Main floor of a small quadcopter; everything is fixed to it. Datum: frame centre, y aft.

- M3 screws that come from below, with no room to hold a nut above: arms at (±6.5, ±18.3) and (±19.8, ±26.2); boards at (±15.25, ±15.25); skids at (±15.5, -40.5), (0, 40.5) and (±5.3, 74.3).
- M3 screws into posts above: (±15.5, -59), (±10, -33), (±10, 34), (±10, 83.5).
- Smaller boards: M3 at (±10, ±10).
- Video transmitter centred at y 59: M2 on 20 and 25.5 mm squares, M3 on 30.5.
- Camera cheeks, 4 mm thick: M2 at (±12.1, -66.5), and a tab 1.8 mm deep from y -74.6 to -70.6 that must stop them turning.
- Receiver cover: M2 at (±7.5, -55.2) and (±7.5, -39.8).
- Deck loads total 33 N.
- 20,000 a year; the shop routes sheet, but no carbon or glass-epoxy.

So many fixings on one level call for a single flat plate, about 170 mm long, cut from carbon fibre and epoxy sheet. One piece from nose to tail keeps all the posts on the same floor.

The plate's 2 mm is sized for sheet of 60 GPa and 600 MPa, with fibres along the plate. Phenolic laminate, which our own shop could rout, has about 7 GPa and 100 MPa, a ninth of the stiffness and a sixth of the strength. In phenolic the plate is not fit to fly, and serves for trial assembly only. Our shop routes no carbon, so an outside shop cuts all 20,000 plates a year. Carbon conducts, so the boards' solder joints and any bare leads must stay clear of the plate.

Seventeen screws have no room for a loose nut. They get 4 mm holes for knurled press nuts, set from above, so each screw pulls its nut against the plate. The nuts' 1.5 mm shanks and the cheeks' 1.8 mm tabs must both end inside the sheet, which settles 2 mm.

Each tab slot is 4.2 mm wide, 0.1 mm clear on either side of the cheek, and so keeps it from turning. Lengthwise it has 1 mm to spare at each end, because the screw places the cheek that way.

The outline swells to about 25 mm each side over the outer arm screws and draws in elsewhere. Windows in the nose, the centre and under the video transmitter save mass. All other holes are plain clearance, 3.2 mm for M3 and 2.2 mm for M2.

The model, in FreeCAD:

```python
"""Middle plate."""

import math
import FreeCAD as App
import Part
from FreeCAD import Vector

MOTOR_X, MOTOR_Y = 90, 67.5
ARM_ANGLE = 30.5
COS, SIN = math.cos(math.radians(ARM_ANGLE)), math.sin(math.radians(ARM_ANGLE))
ARM_LENGTH = MOTOR_X / COS
ROOT_Y = MOTOR_Y - ARM_LENGTH * SIN
MIDDLE_T = 2  # carbon fibre and epoxy sheet, 60 GPa and 600 MPa, fibres along y
M2_CLEAR, M3_CLEAR = 2.2, 3.2
PLAY = 0.1
EDGE = 0.3
OUTER_BOLT, INNER_BOLT = 23, 7.5  # from the root's point
STACK, MINI_STACK = 30.5, 20
VIDEO_Y = 59
VIDEO_HOLES = [(20, M2_CLEAR), (25.5, M2_CLEAR), (30.5, M3_CLEAR)]
NOSE_POST, FRONT_POST, REAR_POST, TAIL_POST = (15.5, -59), (10, -33), (10, 34), (10, 83.5)
FRONT_SKID_BOLT, REAR_SKID_BOLT = (15.5, -40.5), (5.3, 74.3)
MIDDLE_SKID_BOLT = (0, 40.5)
COVER_Y, COVER_PITCH = -47.5, (15, 15.4)
COVER_BOLTS = [(COVER_PITCH[0] / 2, COVER_Y + way * COVER_PITCH[1] / 2) for way in (-1, 1)]
NUT_HOLE = 4
PLATE_NOSE = [(0, -78.2, 18), (12.8, -82.8, 3.5), (19, -66.5, 1.5), (16.4, -63.8, 1.7)]
PLATE_TAIL = [(14.3, 67.5, 3), (19.8, 72.5, 2), (13.6, 88, 4)]
MIDDLE_PLATE = [*PLATE_NOSE, (20.4, -59.5, 3), (15, -54, 3), (15, -49, 3), (18.4, -45.5, 3), (19.8, -37, 8), (25.6, -28, 4), (20.4, -17.5, 15), (18.4, -3, 70),
                (21.6, 18, 15), (25.6, 28, 4), (20.2, 35.5, 6), (18.4, 46, 3), (14.5, 49.5, 3), *PLATE_TAIL]
NOSE_WINDOW = [(1.8, -77, 1), (10.2, -59.5, 1.2), (1.8, -59.5, 1.2)]
CENTRE_WINDOW = [(0, -13, 2), (6.5, -7, 2), (6.5, 7, 2), (0, 13, 2)]
WIRE_WINDOW = [(0, 18, 1), (4.2, 27, 1)]
VIDEO_WINDOW = [(6.5, 49.5, 3), (6.5, 69.5, 3)]
CAMERA_W = 19  # 19 mm micro camera with M2 side screws
CHEEK_T = 4
FLANGE_T = 0.6
CHEEK_X = CAMERA_W / 2 + FLANGE_T
TAB = (-74.6, -70.6)
TAB_END_ROOM = 1
CHEEK_BOLT = (CHEEK_X + CHEEK_T / 2, -66.5)  # M2, up through this plate into the cheek's edge


def both(*points):
    """Each point and its mirror image on the right side."""
    return [(side * x, y) for x, y in points for side in (1, -1)]


def four(x, y):
    return both((x, -y), (x, y))


def across_y(half):
    """The corners of an outline that is symmetric about the y axis, from its +x half."""
    return [*half, *[(-x, y, r) for x, y, r in reversed(half) if x]]


def moved(corners, dy=0, sx=1, sy=1):
    return [(sx * x, sy * y + dy, r) for x, y, r in corners]


def outline(corners):
    """A face from corners (x, y, radius)."""
    points = [Vector(x, y, 0) for x, y, radius in corners]
    arcs = []
    for i, corner in enumerate(points):
        radius = corners[i][2]
        back = (points[i - 1] - corner).normalize()
        ahead = (points[(i + 1) % len(points)] - corner).normalize()
        half_angle = back.getAngle(ahead) / 2
        setback = radius / math.tan(half_angle)
        middle = corner + (back + ahead).normalize() * (radius / math.sin(half_angle) - radius)
        arcs.append((corner + back * setback, middle, corner + ahead * setback))
    edges = []
    for i, (start, middle, end) in enumerate(arcs):
        edges.append(Part.Arc(start, middle, end).toShape())
        edges.append(Part.LineSegment(end, arcs[(i + 1) % len(arcs)][0]).toShape())
    return Part.Face(Part.Wire(edges))


def on_arm(distance):
    """The place on the left rear arm's centre line, so far from its root."""
    return distance * COS, ROOT_Y + distance * SIN


POSTS = both(NOSE_POST, FRONT_POST, REAR_POST, TAIL_POST)
OUTER_BOLTS, INNER_BOLTS = four(*on_arm(OUTER_BOLT)), four(*on_arm(INNER_BOLT))  # front left, front right, rear left, rear right
ARM_BOLTS = OUTER_BOLTS + INNER_BOLTS
BOARD_BOLTS, MINI_BOLTS = four(STACK / 2, STACK / 2), four(MINI_STACK / 2, MINI_STACK / 2)
SKID_BOLTS = [*both(FRONT_SKID_BOLT, REAR_SKID_BOLT), MIDDLE_SKID_BOLT]
NUTS = ARM_BOLTS + BOARD_BOLTS + SKID_BOLTS


def plate_openings():
    windows = [NOSE_WINDOW, moved(NOSE_WINDOW, sx=-1), across_y(CENTRE_WINDOW), across_y(WIRE_WINDOW), across_y(VIDEO_WINDOW)]
    half_w, half_l = CHEEK_T / 2 + PLAY, (TAB[1] - TAB[0]) / 2 + TAB_END_ROOM
    for x, y in both((CHEEK_X + CHEEK_T / 2, sum(TAB) / 2)):
        windows.append([(x + i * half_w, y + j * half_l, 0.85) for i, j in ((-1, -1), (1, -1), (1, 1), (-1, 1))])
    holes = [(x, y, M3_CLEAR) for x, y in POSTS + MINI_BOLTS]
    holes += [(x, y, NUT_HOLE) for x, y in NUTS]
    holes += [(x, y, M2_CLEAR) for x, y in both(*COVER_BOLTS, CHEEK_BOLT)]
    for pitch, hole in VIDEO_HOLES:
        holes += [(x, VIDEO_Y + y, hole) for x, y in four(pitch / 2, pitch / 2)]
    return [
        *[outline(window).extrude(Vector(0, 0, MIDDLE_T)) for window in windows],
        *[Part.makeCylinder(hole / 2, MIDDLE_T, Vector(x, y, 0)) for x, y, hole in holes],
    ]


plate = outline(across_y(MIDDLE_PLATE)).extrude(Vector(0, 0, MIDDLE_T))
plate = plate.makeChamfer(EDGE, [e for e in plate.Edges if e.BoundBox.ZMin > MIDDLE_T / 2])
plate = plate.cut(plate_openings())

result = plate
Part.show(result)
```
